A three-wheeled warehouse truck can heel sideways about the line from its drive wheel to a load wheel. This part lands on the floor and stops it.
- It hangs from a flat steel belly plate whose underside is 75 mm above the floor, about 420 mm from the tipping line.
- It must land before 4 degrees of heel.
- In normal driving it must never touch, even when the drive tyre has worn and the truck sits 15 mm lower.
- Worst load: 22 kN upward, the whole weight at the drive end, with 11 kN of sideways scraping.
- It may meet floor joints while the truck drives forwards or backwards.
- 600 a year.

Landing height comes first. A gap of 20 mm closes at 20 / 420, or 2.7 degrees, and still leaves 5 mm with a worn tyre. That makes the pad 55 mm high.

It is one piece of 25 mm S355 plate, laser-cut, tumbled and welded under the belly along its 160 mm top edge. Scraping bends it across its thickness: 11,000 N x 55 mm / 16,667 mm³ = 36 MPa at the root.

Both ends slope in towards the foot, and the lower corners have a radius of 30 mm, so the pad rides over a floor joint in either direction. About 49 mm of flat foot remains, which carries 22 kN at 18 MPa when it lies flat. A plain plate needs no tool and no machining.

The model, in CadQuery:

```python
"""Anti-tip pad, drawn lying on its side: y is the height above the floor, z runs through the thickness."""

import cadquery as cq

CLEAR = 75
SKID_L = 160
SKID_T = 25
SKID_CLEAR = 20


def make_anti_tip_pad():
    # it meets the floor at 2.7 degrees of heel, and stays clear of it until the drive tyre is worn out
    return (
        cq.Workplane("XY")
        .polyline([
            (SKID_L / 2 - 40, SKID_CLEAR),
            (SKID_L / 2, CLEAR),
            (-SKID_L / 2, CLEAR),
            (-(SKID_L / 2 - 40), SKID_CLEAR),
        ])
        .close()
        .extrude(SKID_T)
        .edges("|Z")
        .edges("<Y")
        .fillet(30)
    )


result = make_anti_tip_pad()
```
